Please design the support under the battery of an indoor driverless truck. The pack weighs 16 kg and is 186 mm wide, 160 mm deep and 300 mm high. A fitter slides it in and out from the front, and its own front plate is screwed to the frame, so your part only bears weight and guides it.

The datum is the middle of the battery's lower front edge; y runs to the rear, z up. Two upright frame plates stand beside the pack, with inner faces at x = ±101.6. At this height they run from y = -27 to 149, and their lower edge slopes from z = 18 at the front, through z = 4 at y = 0, to z = -32 at y = 67. Drive motors move behind y = 160.

Allow for bumps of three times the pack's weight. 300 a year.

Bumps make the 16 kg pack weigh about 470 N. A flat sheet between the frame plates carries that, but it needs something to weld to them, so both sides are bent up into lips.

I use 3.04 mm S235, laser cut and bent. Taken as a beam 197 mm wide between the lips, it sees 470 × 197 / 8 = 11.6 Nm over 223 mm³, or 52 MPa.

The outside width is 203.2 mm, to meet both frame plates. Inside, that leaves 5.6 mm on each side of the battery, and the 3 mm bend radii stay clear of its lower edges. The lips stand 36 mm high overall: enough to weld and to guide the pack as it slides in.

The tray is 145 mm deep, because the frame plates end at 149. The battery overhangs the back by 15 mm, with its weight still well over the floor. The front is open, with no edge to lift the pack over.

CAD program (CadQuery, mm):

```python
"""Battery tray. Here z = 0 is the floor's underside, 3.04 below the brief's datum; x and y are the same."""

import cadquery as cq

SHEET, SHEET_R = 3.04, 3
TOWER_X = 101.6
BATTERY = (186, 160, 300)

depth, lip = BATTERY[1] - 15, 30
height = SHEET + SHEET_R + lip

inside = (
    cq.Workplane("XY", origin=(0, 0, SHEET))
    .box(2 * (TOWER_X - SHEET), depth, height - SHEET, centered=(True, False, False))
    .edges("|Y and <Z")
    .fillet(SHEET_R)
)
tray = (
    cq.Workplane("XY")
    .box(2 * TOWER_X, depth, height, centered=(True, False, False))
    .edges("|Y and <Z")
    .fillet(SHEET_R + SHEET)
    .cut(inside)
)

result = tray
```
